Lower half of a robot's removable rear box: 450 ml of dust, 300 ml of water, kept apart. Datum: floor under the robot's centre, y forward.

The bay's front wall is at y = −54.5, its sides at x = ±106.5. The body's radius is 160, the ground clearance 10. Beside the bay, only the room below z = 21 is free; behind y = −111.4 the bay widens to x = ±111.3, between the body's side panels. A lid closes it at z = 59.

- Dirt inlet 84 x 12 at z = 33; air outlet 84 wide from z = 56 up.
- Filter 96 x 26 x 15 plus 3 mm gasket, standing at z = 46 behind the outlet.
- Pump, 14 mm across, at (83, −67.5), kept dry; its contact block, 14 wide, at x = 90, z = 51. Water leaves by a 2.9 mm tube at (99, −67.5).
- Latch, 37.4 wide, behind y = −143.7, sliding 3 mm down to z = 43 on a 6 mm spring at (0, −150); its 33 mm face shows from z = 45 up.
- Mop carrier hooks, 8 long, at (±125, −66).

Suction 3,000 Pa. 60,000 a year.

Owners should see the water level, and the tank must never leak. Tinted polycarbonate does the first and welds well for the second: a 0.3 mm ridge runs along every wall that meets the lid and melts in the ultrasonic weld.

The dust chamber takes the middle, 144 x 64.5 mm in plan. The tank wraps round its sides and rear, and a wall parts off the pump's corner. The chamber's walls start at 2.5 mm and thin to about 1.5 at the top through draft. There the suction bends them with some 3 MPa.

The carrier's hooks lie outside the bay's sides, so the floor runs on as two low wings up to z = 20. Their noses ramp down by 3 mm over 9 mm and find their way in under the bay's shelves.

Guides hold the filter, a ring seats the pump and a peg the latch's spring. Inside corners are rounded to 1 mm, for strength and rinsing, except where filter and latch need square ones. Slides form the round rear face and the inlet.

The model, in build123d:

```python
"""Box tub."""

import math
from build123d import *

WALL = 2
DRAFT = 0.6
COVE = 1
LAND = 2.8  # the part of a moulded seat that has no draft
BODY_R = 160
UNDER = 10  # ground clearance
FLOOR = UNDER + WALL
LEDGE = 18  # the filter guides' inside corners with their middles below this are all rounded
SILL = 23  # seam under the side panels
PORT_W = 84
PORT_H = 12
INLET_Z = 33
OUTLET_Z = 62
BAY_OPEN_X = 111
BOX_Y = -55
BOX_X = 106
BOX_SEAM = 59
BOX_WALL = 2.5
WING_TOP = SILL - WALL - 1
WING_RAMP = (9, 3)
MELT_W, MELT_H = 0.5, 0.3  # the weld's energy director
DUST_X, DUST_Y, PUMP_Y, CHAMBER_X, CHAMBER_Y = 72, -122, -77.5, 19, -143.5
NOTCH_X, NOTCH_Y, NOTCH_Z = 48, -137, 22
LATCH_W = 33
LATCH_Z = (48, 68.5)
LATCH_TRAVEL = 3
LATCH_SPRING_Y, LATCH_SPRING_D, LATCH_FOOT = -150, 6, 46
FILTER_W = 96
FILTER_H = 26
FILTER_T = 15
FILTER_Y = -59.2
FILTER_Z = 46
PUMP_AT = (83, -67.5)
PUMP_D = 14
DRIP_AT = (99, -67.5)
CONTACT_X = 90
CONTACT_W = 14
CONTACT_Z = 51
CARRIER_HOOK = (125, -66)
SIDES = (1, -1)
ADD, CUT, KEEP = Mode.ADD, Mode.SUBTRACT, Mode.INTERSECT
ALONG_X = Plane.YZ  # sketch in y, z; heights are x
ALONG_Y = Plane((0, 0, 0), x_dir=(1, 0, 0), z_dir=(0, -1, 0))  # sketch in x, z; heights are -y
FAR = 200


def both(points):
    return [(s * x, y) for x, y in points for s in SIDES]


def discs(d, *centres):
    with BuildSketch() as sketch:
        with Locations(*(centres or [(0, 0)])):
            Circle(d / 2)
    return sketch.sketch


def pads(w, h, *centres, r=0):
    with BuildSketch() as sketch:
        with Locations(*(centres or [(0, 0)])):
            RectangleRounded(w, h, r) if r else Rectangle(w, h)
    return sketch.sketch


def span(x0, x1, y0, y1, r=0):
    return pads(abs(x1 - x0), abs(y1 - y0), ((x0 + x1) / 2, (y0 + y1) / 2), r=r)


def pair(x0, x1, y0, y1, r=0):
    """A rectangle and its mirror image across the middle."""
    return pads(abs(x1 - x0), abs(y1 - y0), *both([((x0 + x1) / 2, (y0 + y1) / 2)]), r=r)


def ring(outer, inner, *centres):
    return discs(outer, *centres) - discs(inner, *centres)


def outline(*corners):
    """A polygon; a third number rounds that corner."""
    turn = sum(a[0] * b[1] - a[1] * b[0] for a, b in zip(corners, corners[1:] + corners[:1]))
    with BuildSketch() as sketch:
        Polygon(*(c[:2] for c in corners[:: 1 if turn > 0 else -1]), align=None)
        for x, y, r in (c for c in corners if len(c) == 3):
            fillet(sketch.vertices().sort_by_distance((x, y, 0))[0], r)
    return sketch.sketch


def drafted(sketch, z0, z1, taper=DRAFT, on=Plane.XY):
    """Solids that have the sketch's size at z0 and narrow toward z1."""
    neutral, solids = Plane((0, 0, z0), z_dir=(0, 0, z1 - z0)), []
    for face in sketch.faces():
        solid = Solid.extrude(Pos(0, 0, z0) * face, (0, 0, z1 - z0))
        if taper:
            solid = solid.draft([f for f in solid.faces() if f.bounding_box().size.Z > 1e-3], neutral, taper)
        solids.append(on.location * solid)
    return solids


def prism(sketch, z0, z1, mode=ADD, taper=DRAFT, on=Plane.XY):
    """Feature: an extrusion with draft."""
    add(drafted(sketch, z0, z1, taper, on), mode=mode)


def straight(sketch, z0, z1, mode=ADD, on=Plane.XY):
    """Feature: an extrusion without draft."""
    extrude(on.location * Pos(0, 0, z0) * sketch, amount=z1 - z0, dir=on.z_dir, mode=mode)


def inside_corners(part):
    """The edges at which two faces of a part meet in an inside corner."""
    sides = {}
    for face in part.faces():
        for edge in face.edges():
            sides.setdefault(edge, []).append((face.normal_at(edge @ 0.5), edge % 0.5))
    hollow = lambda a, b: a[0].get_angle(b[0]) > 40 and a[0].cross(a[1]).dot(b[0]) > 0
    return ShapeList(edge for edge, two in sides.items() if len(two) == 2 and hollow(*two))


def within(edges, x, y, z=(-FAR, FAR)):
    """The edges whose middles lie between limits, on the right or mirrored on the left."""
    return edges.filter_by(lambda e: all(low < v < high for v, (low, high) in zip((abs((e @ 0.5).X), (e @ 0.5).Y, (e @ 0.5).Z), (x, y, z))))


def wall_lines(x0, x1, y0, y1, thin):
    return span(x0 + thin, x1 - thin, y0 + thin, y1 - thin)


def box_shell():
    """The plan of the box's front and side walls."""
    return span(-BOX_X, BOX_X, -FAR, BOX_Y) - span(BOX_WALL - BOX_X, BOX_X - BOX_WALL, -2 * FAR, BOX_Y - BOX_WALL)


def box_partitions(thin):
    """They part the dust chamber and the pump's dry corner from the water tank."""
    walls = wall_lines(-DUST_X - BOX_WALL, DUST_X + BOX_WALL, DUST_Y - BOX_WALL, BOX_Y - 0.5, thin) - wall_lines(-DUST_X, DUST_X, DUST_Y, 0, -thin)
    return walls + wall_lines(DUST_X + 0.5, BOX_X - 0.5, PUMP_Y - BOX_WALL, PUMP_Y, thin)


def latch_chamber(thin):
    return wall_lines(-CHAMBER_X - 2.2, CHAMBER_X + 2.2, -FAR, CHAMBER_Y + 2.2, thin) - wall_lines(-CHAMBER_X, CHAMBER_X, -2 * FAR, CHAMBER_Y, -thin)


def box_skin(depth, z):
    """The round rear face, or a surface depth inside it, from the seam to z."""
    return drafted(discs(2 * (BODY_R - depth)), BOX_SEAM, z)[0]


def tub_windows():
    """Notches in the tub's rim for the latch, the air outlet and the pump's contacts."""
    latch = drafted(span(-LATCH_W / 2 - 0.4, LATCH_W / 2 + 0.4, -BODY_R - 1, -BODY_R + 4), BOX_SEAM, LATCH_Z[0] - LATCH_TRAVEL)
    outlet = drafted(pads(PORT_W, 6, (0, BOX_Y - 1)), BOX_SEAM, OUTLET_Z - PORT_H / 2)
    return latch + outlet + drafted(pads(CONTACT_W + 0.1, 6, (CONTACT_X, BOX_Y - 1)), BOX_SEAM, CONTACT_Z)


def tub_inlet():
    return drafted(pads(PORT_W, PORT_H, (0, INLET_Z)), -BOX_Y - 0.5, -BOX_Y + BOX_WALL, on=ALONG_Y)[0]


def tub_limits():
    """The room of the low wings, whose noses ramp in under the chassis' shelves, and that of the body between the side panels."""
    nose = outline((BOX_Y, 0), (BOX_Y, WING_TOP - WING_RAMP[1]), (BOX_Y - WING_RAMP[0], WING_TOP), (-FAR, WING_TOP), (-FAR, 0))
    wings = drafted(span(-FAR, FAR, -FAR, BOX_Y), UNDER, WING_TOP)[0] & drafted(nose, -FAR, FAR, 0, ALONG_X)[0]
    return [wings.solid(), *drafted(span(-BAY_OPEN_X + 0.1, BAY_OPEN_X - 0.1, -FAR, BOX_Y - WING_RAMP[0]), WING_TOP, BOX_SEAM)]


def weld_lines():
    """The foot of the energy director, along the middle of each wall that meets the lid."""
    thin, rear = (BOX_WALL - MELT_W) / 2, 2 * BODY_R - WALL
    line = lambda x, y0, y1: span(thin - x, x - thin, y0 + thin, y1 - thin)
    shell = line(BOX_X, -FAR, BOX_Y) & discs(rear + MELT_W)
    hollow = span(MELT_W + thin - BOX_X, BOX_X - thin - MELT_W, -FAR, BOX_Y - thin - MELT_W) & discs(rear - MELT_W)
    partitions = line(DUST_X + BOX_WALL, DUST_Y - BOX_WALL, 0) - wall_lines(-DUST_X, DUST_X, DUST_Y, FAR, -thin) + wall_lines(DUST_X, FAR, PUMP_Y - BOX_WALL, PUMP_Y, thin)
    return shell - (hollow - partitions - latch_chamber(thin - 0.15))


wings, body = tub_limits()
notch = span(-NOTCH_X, NOTCH_X, -FAR, NOTCH_Y)
half, filter_back = FILTER_W / 2, FILTER_Y - FILTER_T + (FILTER_Z - FLOOR) * math.tan(math.radians(DRAFT))
with BuildPart() as tub:
    # round rear wall, which runs on as two low wings under the side panels
    add(box_skin(0, UNDER))
    add(box_skin(WALL, FLOOR), mode=CUT)
    add(wings.fuse(body), mode=KEEP)
    with BuildPart():
        prism(box_shell(), UNDER, BOX_SEAM)
        prism(box_partitions(0), UNDER + 1, BOX_SEAM)
        prism(span(-NOTCH_X - WALL, NOTCH_X + WALL, -FAR, NOTCH_Y + WALL), UNDER + 1, NOTCH_Z + WALL)
        prism(latch_chamber(0), NOTCH_Z + WALL, BOX_SEAM)
        add(box_skin(1, UNDER), mode=KEEP)
    prism(notch, UNDER, NOTCH_Z, CUT)
    straight(span(-FAR, FAR, -FAR, 0), BOX_SEAM - MELT_H, BOX_SEAM, CUT)
    # guides of the filter
    prism(pair(half, half + 2.6, filter_back - 1.5, BOX_Y - 1.5), FLOOR, BOX_SEAM - MELT_H)
    prism(pair(half - 5.5, half + 2.6, filter_back - 2.6, filter_back) + pair(half, half + 2.6, filter_back - 1, filter_back + 5), FLOOR, FILTER_Z + FILTER_H - 1)
    prism(pair(half - 5.3, half - 3.4, filter_back - 1, BOX_Y - 1.5), FLOOR, FILTER_Z)
    # the inside corners are rounded, but for those that guide the latch and the filter
    corners = inside_corners(tub.part)
    corners -= within(corners, (-1, CHAMBER_X + 1), (-FAR, CHAMBER_Y + 1), (LATCH_FOOT - 10, FAR))
    corners -= within(corners, (half - 6, half + 1), (filter_back - 1, filter_back + 1), (LEDGE, FAR)) + within(corners, (half - 1, half + 1), (filter_back, 0), (LEDGE, FAR))
    fillet(corners, COVE)
    # lips at the wings' noses, ridge for the weld, seat of the pump, peg of the latch spring
    straight(pair(BOX_X - 1, FAR, BOX_Y - WALL, BOX_Y - 0.1) & discs(2 * BODY_R - 3), FLOOR, FLOOR + 2)
    prism(weld_lines(), BOX_SEAM - MELT_H, BOX_SEAM, taper=30)  # a ridge on the rim melts in the ultrasonic weld
    straight(ring(PUMP_D + 3.4, PUMP_D + 0.2, PUMP_AT) + span(DUST_X + 1, PUMP_AT[0] - PUMP_D / 2 - 0.4, PUMP_AT[1] - 4, PUMP_AT[1] + 4), FLOOR, FLOOR + LAND)
    prism(discs(LATCH_SPRING_D - 1.6, (0, LATCH_SPRING_Y)), NOTCH_Z + WALL, LATCH_FOOT - LATCH_TRAVEL)
    add([*tub_windows(), tub_inlet()], mode=CUT)
    straight(discs(3.2, DRIP_AT) + pads(3, 8.6, *both([CARRIER_HOOK])), UNDER, FLOOR, CUT)

result = tub.part
```
